The little fingertip of a hand prosthesis has a stiff inside and a soft gripping skin. This job is the stiff inside. Datum: the joint below the tip; z to the fingertip, palm at -y, x along the joint.

- It mounts on a metal lever, 4.5 mm wide. The lever's front reaches y = -5 up to a shoulder at z = 6.1; above, a tang from y = -2.2 to 2.2 runs to z = 19.
- The lever has an M1.6 thread along y at z = 8.5. The screw must stay within reach from the back.
- The segment below ends in a ball of 5.55 mm radius about the joint, with a slot 4.9 mm wide through it for the lever. The tip bends 100° over it and should leave no open gap.
- The finished tip is 34 mm long and at most 13 mm wide. The skin needs 1.5 mm and a clean edge to end on.
- Overload: 62 N on the pad at z = 28.
- 300 a year.

A tang deep inside is the best way to take a push on the pad, so the core has a 4.7 mm wide pocket that swallows the lever up to z = 19.5. The pocket steps above the lever's shoulder but does not rest on it: the hollow for the bend leaves 0.6 mm or more between them. The screw alone sets the height, to 0.1 mm either way in its 1.8 mm hole. Printed in PA12, the blind pocket and the curved outside cost no tooling.

One screw holds it. Its head sits in a 3.3 mm counterbore at the back, on 1.7 mm of nylon above the tang.

The outside has two sizes. From z = 2.4 to 10.7 the core shows at the full outline of the finger, so the skin doesn't cover the screw. Beyond that it is 1.5 mm smaller all round, and the step is the edge that the soft skin ends on.

The lower end is hollowed to a 6.15 mm radius, 0.6 mm clear of the ball below. The hollow is swept for the 100° bend, so the palm side closes over the segment below as the finger bends.

The core alone would leave open gaps, which the brief rules out. In the straight finger the core's palm edge stands about 4 mm off the ball, and at the back the lever's 4.9 mm slot lies bare, most of all in the bent finger. The segment needs the room on the palm side at full bend, so a stiff core cannot fill it. The hand's designer is therefore asked for a pull-on nitrile glove, 0.1 mm thick like a disposable one, that covers the joint, stretches as it bends and comes off to reach the screw. With it the tip grows from 12.4 to 12.6 mm wide, and 13 mm is the limit; its length grows by 0.1 mm. At full bend the glove folds into the hollow, where the segment behind the ball is thicker than the ball and leaves only about 0.3 mm. Two layers take 0.2 mm of that; at 0.15 mm thick they would fill it. The joint is closed only while the glove is on and whole. So thin a glove tears easily, and a torn one must be replaced. The model below has only the core; the glove is a piece of its own.

CAD program (CadQuery, mm):

```python
"""Short tip core."""

import math
import cadquery as cq

FREE = {1.6: 1.8, 2: 2.2, 3: 3.2}  # clearance holes, ISO 273
HEAD_ROOM = {1.6: 3.5, 2: 4.2, 3: 6.9}  # counterbores and countersinks
SECOND = {"short": 34, "medium": 38.5, "long": 41}  # mid joint to tip
MID_RANGE = 100
SOCKET_R = 6.15
SKIRT_Z = 2.4
SEAM_Z = 10.7
LEVER_W = 4.5
LEVER_SHOULDER = 6.1
TIP_TANG, TIP_TANG_END, TIP_SCREW_Z, TIP_SCREW_SEAT = 4.4, 19, 8.5, 3.9
TIP_SKIN = 1.5


def tip_rows(length):
    """z, front, back, half width, fullness. The outer joint is a fixed, slight bend."""
    return [(0, -6.5, 6.5, 6.2, 2.2), (10, -6.4, 6.3, 6.1, 2.2), (0.45 * length, -6.5, 5.9, 6, 2.2), (0.68 * length, -7, 4.5, 5.7, 2.2), (length - 6, -7.4, 3.1, 5.4, 2.2),
            (length - 3, -7.2, 1.8, 4.8, 2.1), (length - 1, -6, 0, 3.2, 2), (length, -3.9, -2.5, 0.7, 2)]


def polar(r, degrees):
    return r * math.cos(math.radians(degrees)), r * math.sin(math.radians(degrees))


def between(rows, at):
    """The row at a place, on curves through the given rows that never overshoot them."""
    k = max(0, min(len(rows) - 2, sum(row[0] <= at for row in rows) - 1))
    rates = [[(v - u) / (rows[i + 1][0] - rows[i][0]) for u, v in zip(rows[i], rows[i + 1])] for i in (max(k - 1, 0), k, min(k + 1, len(rows) - 2))]
    slopes = [[2 * p * q / (p + q) if p * q > 0 else 0 for p, q in zip(a, b)] for a, b in zip(rates, rates[1:])]
    h = rows[k + 1][0] - rows[k][0]
    t = (at - rows[k][0]) / h
    return [(1 + 2 * t) * (1 - t) ** 2 * a + t * (1 - t) ** 2 * h * p + t * t * (3 - 2 * t) * b + t * t * (t - 1) * h * q for a, b, p, q in zip(rows[k], rows[k + 1], *slopes)][1:]


def hoop(points):
    return cq.Wire.assembleEdges([cq.Edge.makeSpline([cq.Vector(*p) for p in points], periodic=True, parameters=list(range(len(points) + 1)))])


def digit(rows, sections=26, middle=lambda z: 0, points=20):
    """A smooth finger or thumb along Z through rows (z, y0, y1, half width, fullness); middle gives its x."""
    run = [0]
    for a, b in zip(rows, rows[1:]):
        run.append(run[-1] + math.dist(a[:4], b[:4]) ** 0.7)
    hoops = []
    for k in range(sections):
        z, y0, y1, half, n = between([(s, *row) for s, row in zip(run, rows)], run[-1] * k / (sections - 1))
        unit = [polar((abs(c) ** n + abs(s) ** n) ** (-1 / n), a) for a in (360 * i / points for i in range(points)) for c, s in [polar(1, a)]]
        hoops.append(hoop([(middle(z) + half * u, (y0 + y1) / 2 + (y1 - y0) / 2 * v, z) for u, v in unit]))
    return cq.Workplane(obj=cq.Solid.makeLoft(hoops))


def under(rows, skin):
    """The rows of what lies under a skin."""
    return [(z, y0 + skin, y1 - skin, half - skin, n) for z, y0, y1, half, n in rows]


def tip_body(size):
    return digit(tip_rows(SECOND[size]))


def tip_stub(size):
    return digit(under(tip_rows(SECOND[size])[:-2], TIP_SKIN), 12)


size = "short"

slot, tang = LEVER_W / 2 + 0.1, TIP_TANG / 2

# closes over the first segment's end as the finger bends
arch = (
    cq.Workplane("XZ")
    .moveTo(0, -SOCKET_R)
    .threePointArc(polar(SOCKET_R, -45), (SOCKET_R, 0))
    .lineTo(SOCKET_R + 0.5, 10)
    .lineTo(0, 10)
    .close()
    .revolve(360, (0, 0, 0), (0, 1, 0))
    .rotate((0, 0, 0), (0, 0, 1), -90)
    .rotate((0, 0, 0), (1, 0, 0), 180 - MID_RANGE)
)

skirt = cq.Workplane("XY", origin=(0, 0, SKIRT_Z)).rect(20, 20).extrude(SEAM_Z - SKIRT_Z)

pocket = [(-10, 0), (-10, LEVER_SHOULDER), (-tang - 1.7, LEVER_SHOULDER), (-tang - 0.2, LEVER_SHOULDER + 1.2), (-tang - 0.2, TIP_TANG_END + 0.5), (tang, TIP_TANG_END + 0.5), (tang, 0)]

screw = cq.Workplane("XZ").center(0, TIP_SCREW_Z).circle(FREE[1.6] / 2).extrude(-10)
head = cq.Workplane("XZ", origin=(0, TIP_SCREW_SEAT, 0)).center(0, TIP_SCREW_Z).circle((HEAD_ROOM[1.6] - 0.2) / 2).extrude(-10)

core = (
    tip_body(size)
    .intersect(skirt)
    .union(tip_stub(size))
    .cut(arch)
    .cut(cq.Workplane("YZ").polyline(pocket).close().extrude(slot, both=True))
    .cut(screw)
    .cut(head)
)

result = core
```
